Two equal rails run lengthwise over a luggage robot, 296 mm apart. They carry a screen console at the near end and fence the luggage at the far end. Datum: the robot's middle, at floor level; y runs toward the far end.

- Feet: upright, at y = -275 and 298, in square sockets of 36 mm inside width. Each foot rests on a plug that sits in its end and stands out 3 mm, down to z = 207. An M8 screw along y enters the plug at z = 235.
- The sockets' mouths are at z = 357.
- Console: its face is at y = -315 up to z = 915, then leans back 35 degrees. The rail stays 40 mm behind it.
- A cross tube of 22 mm joins both rails at y = -10, z = 1194.
- Bag hooks may be fixed to the far leg from the luggage side, with 3.5 mm tapping screws at z = 886, 904, 968 and 986.
- A push of 200 N at the top, in any direction.
- 60 a year.

One continuous tube can follow the console, cross over the luggage and come down at the far end with no joint to weld or grind. It is S235 tube, 32 mm outside with a 1.5 mm wall, and enters the socket with 2 mm all round.

For the push, suppose that only two of the four legs work, as plain cantilevers from the sockets' mouths. Each takes 100 N over 837 mm, and 83,700 N mm over 1,047 mm³ gives 80 MPa.

The tube has three bends. The two behind the console have a radius of 90 mm, under three diameters on a thin wall, so a mandrel bender is needed. The far corner has 170 mm. Between them the top run is straight from about y = -24 to 128, so the cross tube meets a straight piece.

Each foot is drilled through at 9 mm for its M8 screw. The far leg has four 2.8 mm pilot holes in the wall that faces the luggage. The ends stop at z = 210, which lets the plugs stand out.

The part in CadQuery (millimetres):

```python
"""Hoop. Its y and z are the robot's; it is drawn at x = 0, and the two rails stand at x = -148 and 148."""

import math
import cadquery as cq

BODY_L = 680
HOOP_D = 32
HOOP_WALL = 1.5
HOOP_FAR_Y = 298
HOOP_TOP_Z = 1194
HOOP_R = 90
HOOP_FAR_R = 170
HOOP_DEPTH = 40  # from the console's face to the middle of the tube
PLUG_OUT = 3
CROSSBAR_Z = 936
POST_SCREW_ZS, POST_SCREW_PILOT = [CROSSBAR_Z + up for up in (-50, -32, 32, 50)], 2.8  # screws that close the fixing holes for bag hooks
CONSOLE_Y = -315
KNEE_Z = 915
LEAN = 35
HOOP_NEAR_Y = CONSOLE_Y + HOOP_DEPTH
SOCKET_Z = 207
SOCKET_BOLT_Z = 235
CLEARANCE = {3: 3.4, 4: 4.5, 5: 5.5, 6: 6.6, 8: 9}


def slope_y(z, depth=0):
    """y of the leaning face at height z, or of a plane that lies depth behind it."""
    return CONSOLE_Y + depth / math.cos(math.radians(LEAN)) + (z - KNEE_Z) * math.tan(math.radians(LEAN))


def knee(depth):
    return CONSOLE_Y + depth, KNEE_Z - depth * math.tan(math.radians(LEAN / 2))


HOOP_Z0 = SOCKET_Z + PLUG_OUT
HOOP_PATH = [(HOOP_NEAR_Y, HOOP_Z0), knee(HOOP_DEPTH), (slope_y(HOOP_TOP_Z, HOOP_DEPTH), HOOP_TOP_Z), (HOOP_FAR_Y, HOOP_TOP_Z), (HOOP_FAR_Y, HOOP_Z0)]
HOOP_RADII = [HOOP_R, HOOP_R, HOOP_FAR_R]

path = cq.Workplane("YZ").moveTo(*HOOP_PATH[0])
for before, corner, after, radius in zip(HOOP_PATH, HOOP_PATH[1:], HOOP_PATH[2:], HOOP_RADII):
    corner = cq.Vector(*corner)
    back = (cq.Vector(*before) - corner).normalized()
    ahead = (cq.Vector(*after) - corner).normalized()
    setback = radius / math.tan(back.getAngle(ahead) / 2)
    start, end = corner + back * setback, corner + ahead * setback
    path = path.lineTo(start.x, start.y).tangentArcPoint((end.x, end.y), relative=False)
path = path.lineTo(*HOOP_PATH[-1])

hoop = (
    cq.Workplane("XY", origin=(0, *HOOP_PATH[0]))
    .circle(HOOP_D / 2)
    .circle(HOOP_D / 2 - HOOP_WALL)
    .sweep(path)
)

socket_bolt = (
    cq.Workplane("XZ")
    .center(0, SOCKET_BOLT_Z)
    .circle(CLEARANCE[8] / 2)
    .extrude(BODY_L, both=True)
)
post_screws = (
    cq.Workplane("XZ", origin=(0, HOOP_FAR_Y, 0))
    .pushPoints([(0, z) for z in POST_SCREW_ZS])
    .circle(POST_SCREW_PILOT / 2)
    .extrude(HOOP_D)
)

result = hoop.cut(socket_bolt).cut(post_screws)
```
